Please design the upright of a lifting portal; each portal has two, and we build 100 portals a year. It stands on top of an 80 mm square beam, whose long edges are rounded to 12 mm so that only the middle 56 mm is flat, and carries one end of a cross bar. That bar is 80 mm square tube with 6 mm walls, 720 mm long overall, its ends cut at 45° and its top face 460 mm above the beam. The upright's outer face is in line with the bar's end.

A crane pulls up on the middle of the bar with 16.6 kN. That gives each upright at most 8.3 kN of tension and about 1.3 kN·m at the upper corner. It must take twice that without staying bent. The portal is painted as one piece and used indoors.

I take the same 80 × 80 × 6 tube in S355 as the cross bar, so that the two 45° faces meet wall to wall and one weld runs round the joint. The saw makes the whole shape: square at the foot, mitred at the top, 460 mm tall on the outer side and 380 mm on the inner. At the foot, the two side walls stand over the beam's rounded edges: the gap there opens from 1.6 mm at the wall's inner face to 12 mm at its outer face, and the weld has to fill it.

The corner moment gives 1.3 kN·m / 37.3 cm³ = 35 MPa, and the pull adds 8.3 kN / 1,683 mm² = 5 MPa. Double load is then 80 MPa against a yield of 355. A thinner tube would carry it, but would not match the bar.

Once welded at both ends the tube is closed. A 5 mm hole in the outer wall, 30 mm above the foot, lets the hot air out while the last seam is made.

CAD program (FreeCAD, mm):

```python
"""Post."""

import FreeCAD as App
import Part
from FreeCAD import Vector

BEAM_W, BEAM_H, BEAM_WALL = 80, 80, 6  # hollow section, with corners of twice the wall
PORTAL_HEIGHT = 460
VENT_D, VENT_Z = 5, 30
X, Y, Z = Vector(1, 0, 0), Vector(0, 1, 0), Vector(0, 0, 1)


def rounded_bar(w, h, radius, length):
    """A bar that stands on XY, with its upright edges rounded."""
    bar = Part.makeBox(w, h, length, Vector(-w / 2, -h / 2, 0))
    upright = [e for e in bar.Edges if e.BoundBox.ZLength > length / 2]
    return bar.makeFillet(radius, upright)


def hollow_section(w, h, wall, length):
    outside = rounded_bar(w, h, 2 * wall, length)
    inside = rounded_bar(w - 2 * wall, h - 2 * wall, wall, length)
    return outside.cut(inside)


POST_VENT = Vector(BEAM_W / 2, 0, VENT_Z)

# The post starts overlong, and the mitre cuts it to height
post = hollow_section(BEAM_W, BEAM_H, BEAM_WALL, PORTAL_HEIGHT + BEAM_WALL)
middle = Vector(0, -BEAM_H, PORTAL_HEIGHT - BEAM_H / 2)
low = middle - (X + Z) * BEAM_W
high = middle + (X + Z) * BEAM_W
corner = Vector(low.x, low.y, high.z)
mitre = Part.Face(Part.makePolygon([low, high, corner, low])).extrude(Y * (2 * BEAM_H))
post = post.cut(mitre)

vent = Part.makeCylinder(VENT_D / 2, 2 * BEAM_WALL, POST_VENT - X * (1.5 * BEAM_WALL), X)
post = post.cut(vent)

result = post
Part.show(result)
```
